- Keeps a swinging fence's shaft from sliding out of its lugs towards the rear.
- Shaft: 30 mm bright bar, 1,917 long, with a 6 mm cross hole 11 mm in front of the front lug's face.
- The lug is 20 thick, with a 30.6 hole. The shaft ends 22 mm in front of it.
- The arms on this shaft are held by 6 × 55 spring pins.
- Someone tugging the hand lever may pull along the shaft with 300 N. About 1 mm of end play does no harm.
- There is 60 mm of free radius around the axis.
- It goes on last, must come off for service, and is needed 20 times a year.

The hole in the shaft already decides the position, so a plain ring with one cross hole will do. I turn it from S235 bar and drill it.

It is 20 long with the hole in the middle. That puts its face 1 mm from the lug, which gives the end play, and its far face just inside the shaft's end. The bore is 30.2, so it slides on by hand over bright bar.

The outside is 56. The same 6 × 55 pin used elsewhere on the shaft then disappears inside, with no sharp end turning past a hand, and no second pin length has to be stocked. It also gives a broad face against the lug. Strength hardly matters: 300 N on two shear faces of a 6 mm spring pin, a slotted tube with a 1.2 mm wall, is about 8 MPa. The edges are chamfered, and knocking out the pin frees the collar.

The part in build123d (millimetres):

```python
"""Flap collar."""

from functools import cache
from build123d import *

LEAD_IN = 1
FLAP_COLLAR = [(56, 20)]
FLAP_COLLAR_BORE = [(30.2, 20)]
CENTRE = [(0, 0)]
CUT = Mode.SUBTRACT


def boss(d, start, end, spots=CENTRE, plane=Plane.XY, mode=Mode.ADD):
    """Cylinders at spots of a plane, from start to end along its normal."""
    with Locations(*[plane.location * Pos(u, v, (start + end) / 2) for u, v in spots]):
        Cylinder(d / 2, abs(end - start), mode=mode)


def holes(d, start, end, spots=CENTRE, plane=Plane.XY):
    boss(d, start, end, spots, plane, CUT)


def length_of(steps):
    return sum(length for _, length in steps)


def contour(steps, inside=False, blind=False):
    """(radius, z) along a row of turned steps, with a lead-in on each edge that stands out."""
    way, points, z = -1 if inside else 1, [], 0
    for k, (d, length) in enumerate(steps):
        drops = [way * (d - steps[n][0]) / 2 if 0 <= n < len(steps) else LEAD_IN * 2 for n in (k - 1, k + 1)]
        low, high = (min(drop / 4 if 0.2 < drop < 2 else LEAD_IN, length / 4) * (drop > 0) for drop in drops)
        high = 0 if blind and k == len(steps) - 1 else high
        start, end = (round(d / 2 - way * min(lead, abs(drop)), 6) for lead, drop in zip((low, high), drops))
        points += [(start, z), (d / 2, z + low), (d / 2, z + length - high), (end, z + length)]
        z += length
    return list(dict.fromkeys(points))


def half_section(steps, bore=()):
    blind = length_of(bore) < length_of(steps)
    inner = contour(bore, True, blind) + ([(0, length_of(bore)), (0, length_of(steps))] if blind else [])
    with BuildSketch(Plane.XZ) as section:
        Polygon(*contour(steps), *inner[::-1], align=None)
    return section.sketch


@cache
def make_flap_collar():
    with BuildPart() as collar:
        revolve(half_section(FLAP_COLLAR, FLAP_COLLAR_BORE), Axis.Z)
        holes(6, -30, 30, [(0, 10)], Plane.YZ)
    return collar.part


result = make_flap_collar()
```
